Please close a control box that holds 208 V parts. It has a floor, a left wall and two ends; the top and the right side are open. The lid may come off only with a tool.

Datum: the box's lower left corner at the connection panel's end. The wall and ends are 251.5 high, the ends reach 100.5 to the right, and the box is 504.5 long. The ends' upper right corners are cut off by at least 2. A partition stands 3 outside the left wall; spacers fill that gap up to 237 high. Three M4 nuts sit just inside the right face, 19 up, at 85, 255 and 425 along. They are held by the floor's right edge, which is turned up 27 high from 55 to 455 along. The box stands on the cabinet's floor, where two weld nuts 6.5 high, at 41 and 469 along, stand 0.5 outside the right face.

The lid has to slide in lengthwise through the panel's opening, which spans from 2.5 left of the wall to 102.5 right and up to 253.5. A motor cable already enters through the box's top, 86 right and 460 along, in a bushing 19 across. The bushing sits in a ledge level with the wall's top, which spans from 58.5 to 98.5 right and from 447 along to the far end. Yearly need: 400.

Top and right side come from one sheet with one long bend, so the box has no open corner. Galvanised steel of 1.5 mm also shields the box, and toothed washers under the screws earth the lid. The lid is laser-cut and bent.

Screws along the left edge couldn't be reached beside the partition. Instead, a lip about 10 deep hooks down into the 3 mm gap, with 0.75 clear on each side, and ends above the spacers. The lip holds the left edge, and three screws low on the right side hold the rest. They pass 5 mm holes, which allow for bending errors.

With its inside radius of 1.5, the lip's bend would cut 0.2 into the wall's square top edge at 251.5, and the lid would ride that much high on the left. The lip can't move out, since the panel's opening leaves it only 0.25. So the box's designer is asked to cut the wall 0.5 lower, to 251, along with the upright bends at its two ends. The lip's bend then clears that edge by 0.25. The ends and the ledge stay at 251.5 and carry the lid. On the right, the ends' cut corners clear the other bend.

Outside, the lid is 104.25 wide and fits the panel's opening with 0.25 to spare on the left and 0.5 on the right. Its right side stops 7.5 above the box's underside, which clears the weld nuts by 1. The floor's turned-up edge closes that gap, except for a slit near each end that is too low for a finger.

The cable is already in place when the lid slides in. A slot 20 wide, open at the far end and about 55 long, runs past the 19 bushing. The ledge closes it from below.

The part in build123d (millimetres):

```python
"""Control lid, drawn where it sits in the cabinet: the brief's datum lies at (95, -255, 77), with x to the right, y along the box and z up."""

from math import radians, tan
from build123d import *

X = Vector(1, 0, 0)
Y = Vector(0, 1, 0)
CUT, UPWARD = Mode.SUBTRACT, (Align.CENTER, Align.CENTER, Align.MIN)
DECK = 74
CHASSIS_T = 3
PANEL_Y = 252.5
FLOOR, INNER_Y = DECK + CHASSIS_T, PANEL_Y - CHASSIS_T
BOX_X = (95, 197)
BOX_TOP = 330
LID_T = 1.5
FACE_Y = -255
LID_SCREW_YS = (-170, 0, 170)
LID_SCREW_Z = 96
MOTOR_ENTRY = Vector(181, 205, BOX_TOP - LID_T)
MOTOR_HOLE = 16


def aim(at, along, across=None):
    """A place whose z lies along a direction."""
    return Plane(at, x_dir=across, z_dir=along).location


def rod(at, along, d, length, mode=Mode.ADD):
    with Locations(aim(at, along)):
        Cylinder(d / 2, length, align=UPWARD, mode=mode)


def drill(at, along, d, depth):
    rod(at, along, d, depth, CUT)


def rounded_path(corners, radius):
    """Straights and bends of one radius through corner points."""
    corners = [Vector(c) for c in corners]
    edges, last = [], corners[0]
    for before, corner, after in zip(corners, corners[1:], corners[2:]):
        come, go = (corner - before).normalized(), (after - corner).normalized()
        setback = radius * tan(radians(come.get_angle(go)) / 2)
        start, end = corner - come * setback, corner + go * setback
        if (start - last).length > 1e-4:
            edges.append(Edge.make_line(last, start))
        edges.append(Edge.make_tangent_arc(start, come, end))
        last = end
    return [*edges, Edge.make_line(last, corners[-1])]


def folded(plane, corners, t, r):
    """The section of a folded sheet, from the corners of its middle line."""
    with BuildSketch(plane) as section:
        trace(rounded_path(corners, r + t / 2), t)
    return section.sketch


t = LID_T
lip, side, top = BOX_X[0] - 1.5, BOX_X[1] - t / 2, BOX_TOP - t / 2
with BuildPart() as p:
    extrude(folded(Plane.XZ.offset(-FACE_Y), [(lip, top - 9), (lip, top), (side, top), (side, FLOOR + 7.5)], t, t), INNER_Y - FACE_Y, Y)
    for y in LID_SCREW_YS:
        drill((BOX_X[1], y, LID_SCREW_Z), -X, 5, t)
    with BuildSketch(Plane(MOTOR_ENTRY)):  # slides past the motor cable's bushing
        SlotCenterPoint((0, 30), (0, 0), MOTOR_HOLE + 4)
    extrude(amount=t, mode=CUT)

result = p.part
```
